We need the middle one of three coaxial gears that drive a robot's wrist. The gears carry each other on ball bearings. Levels are from the gear case's rear face, forwards.

- Pinion: 31 teeth, module 2, 20 degrees, 111 mm off the axis, from 45 to 63 mm.
- Bearing from the gear behind: 42 mm outside diameter, from 41 to 50 mm; you hold its outer ring.
- Bearing to the gear ahead: 50 mm bore, from 63 to 70 mm; you hold its inner ring.
- Shaft to be driven: external involute spline, 36 teeth of module 1, 20 degrees, from 62 to 77 mm. It floats 2 mm either way.
- Room: the gear behind ends at 40 mm near its rim. The one ahead starts at 63 mm; inside it there is a 60 mm bore up to 86 mm. The hub of the gear behind runs on through your bore, 23 mm across, from 50 to 110 mm.

Peak torque is 48 N m, reversing, at 1,300 rpm in grease. Yearly need: 800.

Centres of 111 mm and a 31-tooth pinion call for 80 teeth, 164 mm over the tips. The rim runs from 46 to 62 mm, inside the pinion's width and 1 mm short of the gear ahead. Peak tooth force is only 48 / 0.08 = 600 N, so the disc is a plain solid one.

The hub does the rest. At the rear it is bored for the 42 mm bearing, 8 mm deep, against a shoulder. In front it is ground to 50 mm for the other bearing, against a 54 mm shoulder. Both seats have 0.012 mm of interference.

The internal spline runs from 64 to 86 mm. However the shaft floats, at least 11 mm stays engaged. Between the spline's root and the front bearing seat there are 6 mm of steel, and a 39 mm relief behind the spline clears the broach.

The gear is 16MnCr5: turned, broached, hobbed, case-hardened, then ground on seats and flanks, so that teeth and bearings run true to each other.

The part in FreeCAD (millimetres):

```python
"""J5 gear."""

import math
import FreeCAD as App
import Part
from FreeCAD import Vector

TIGHT = 0.012  # interference of bearing rings on ground seats
LEAD_IN = 0.5
BACKLASH = 0.04
GEARBOX_REAR = -140
GEARBOX_FRONT = -260
DRIVE_MODULE, DRIVE_TEETH, DRIVE_GEAR_W = 2, 80, 16
GEAR_Z = {"J5": 46}
SPLINES = {"J5": 36}  # teeth, module 1
HUB_SPLINES = {"J5": (64, 86)}


def polar(r, angle):
    return Vector(r * math.cos(math.radians(angle)), r * math.sin(math.radians(angle)), 0)


def stepped(outside, inside):
    """The section of a turned piece from level, diameter, level, ... outside and inside, with a lead-in on every outer edge."""
    def line(steps):
        return [Vector(steps[k] / 2, 0, steps[k + side]) for k in range(1, len(steps), 2) for side in (-1, 1)]

    corners, section = line(outside) + line(inside)[::-1], []
    for k, here in enumerate(corners):
        back, forth = corners[k - 1] - here, corners[(k + 1) % len(corners)] - here
        if back.cross(forth).y > 0 and min(back.Length, forth.Length) > 1.8 * LEAD_IN:
            section += [here + side * (LEAD_IN / side.Length) for side in (back, forth)]
        else:
            section.append(here)
    return section


def prism(wire, start, end):
    face = Part.Face(wire)
    face.translate(Vector(0, 0, start))
    return face.extrude(Vector(0, 0, end - start))


def turned(section):
    """Revolves a section of (radius, level) about the Z axis."""
    face = Part.Face(Part.makePolygon(section + section[:1]))
    return face.revolve(Vector(0, 0, 0), Vector(0, 0, 1), 360)


def tooth_half_angle(module, teeth, r, backlash):
    def involute(a):
        return math.tan(a) - a

    pressure = math.radians(20)
    base = module * teeth / 2 * math.cos(pressure)
    return math.degrees((math.pi / 2 - backlash / module) / teeth + involute(pressure) - involute(math.acos(min(1, base / r))))


def flank(module, teeth, backlash, heights):
    """(radius, half angle) of a tooth at heights above the pitch circle, in modules."""
    return [(r, tooth_half_angle(module, teeth, r, backlash)) for r in (module * (teeth / 2 + h) for h in heights)]


def tooth_flanks(teeth, side):
    """The points of each flank in turn, round the gear; a tooth lies on +x."""
    return [[polar(r, 360 * k / teeth + s * a) for r, a in side[::-s]] for k in range(teeth) for s in (-1, 1)]


def gear_outline(module, teeth):
    flanks = tooth_flanks(teeth, flank(module, teeth, BACKLASH * module, (-1.25, -0.1, 1.05)))
    edges = []
    for k, arc in enumerate(flanks):
        edges.append(Part.LineSegment(flanks[k - 1][2], arc[0]).toShape())
        edges.append(Part.Arc(*arc).toShape())
    return Part.Wire(edges)


def hub_outline(teeth):
    """The hub's teeth are short, to clear the fillets that the hob leaves in the shaft."""
    flanks = tooth_flanks(teeth, flank(1, teeth, 0, (-0.8, 0, 1.05)))
    points = [p for side in flanks for p in side]
    return Part.makePolygon(points + points[:1])


def tip_d(module, teeth):
    return module * (teeth + 2)


def hub_bore(j):
    """The bore that a hub's spline is broached in."""
    return HUB_SPLINES[j][0], SPLINES[j] - 2, HUB_SPLINES[j][1]


DRIVE_TIP = tip_d(DRIVE_MODULE, DRIVE_TEETH)
j = "J5"

gear = turned(stepped((42, 56, GEAR_Z[j], DRIVE_TIP, GEAR_Z[j] + DRIVE_GEAR_W, 54, 63, 50 + TIGHT, HUB_SPLINES[j][1]),
                      (42, 42 - TIGHT, 50, 39, *hub_bore(j))))
gear.rotate(Vector(0, 0, 0), Vector(0, 0, 1), 180 / DRIVE_TEETH)  # the seam lies in a gap between teeth
gear = gear.common(prism(gear_outline(DRIVE_MODULE, DRIVE_TEETH), 0, GEARBOX_REAR - GEARBOX_FRONT))
gear = gear.cut(prism(hub_outline(SPLINES[j]), 0, GEARBOX_REAR - GEARBOX_FRONT))

result = gear
Part.show(result)
```
